- Keeps rain out of an electronics box that rides on an outdoor camera trolley.
- The box is 128 x 130 mm outside with 6 mm corner radii. Its rim is 4 mm wide and swells inward round four screws to bosses of 5 mm radius.
- The M3 screws stand at 58 and 59 mm from the middle, in blind threads.
- The lid is flat aluminium, 2.28 mm thick. Steel spacers, 5 mm in diameter, hold it 2 mm off the rim at each screw.
- The lid is opened for service and must seal again.
- Only four light screws close it, up to 118 mm apart.
- 40 a year.

A thin lid on four screws can't squeeze a hard rubber evenly: it would bow between them. Closed-cell foam yields at low pressure and takes up no water, so I cut the seal from a 3 mm sheet of it.

The spacers stop the lid at 2 mm, which compresses the foam by a third. That stays the same however hard someone tightens the screws, so the seal can be used again after service.

The outline follows the rim, with the same 4 mm band and the same bosses, so nothing hangs into the box. At the screws 5 mm holes fit round the spacers and leave 2.5 mm of foam on the boss inside them. Water that creeps down a screw ends in a blind thread. One closed ring has no joint to leak, and at 40 a year a knife or a simple die cuts it.

CAD program (OpenSCAD, mm):

```openscad
// Box gasket.

$fn = 96;

BOX_W = 128;
BOX_H = 130;
BOX_WALL = 4;
LID_SCREWS = [for (x = [-58, 58], y = [-59, 59]) [x, y]];
GASKET = 3;

module rounded_rectangle(width, height, r) {
    offset(r = r)
        square([width - 2 * r, height - 2 * r], center = true);
}

module box_room() {
    // Round the corners where the walls meet the screw bosses
    offset(r = 7.5)
        offset(delta = -7.5)
            difference() {
                square([BOX_W - 2 * BOX_WALL, BOX_H - 2 * BOX_WALL], center = true);
                for (p = LID_SCREWS)
                    translate(p)
                        circle(r = 5);
            }
}

linear_extrude(height = GASKET)
    difference() {
        rounded_rectangle(BOX_W, BOX_H, 6);
        box_room();
        for (p = LID_SCREWS)
            translate(p)
                circle(d = 5);
    }
```
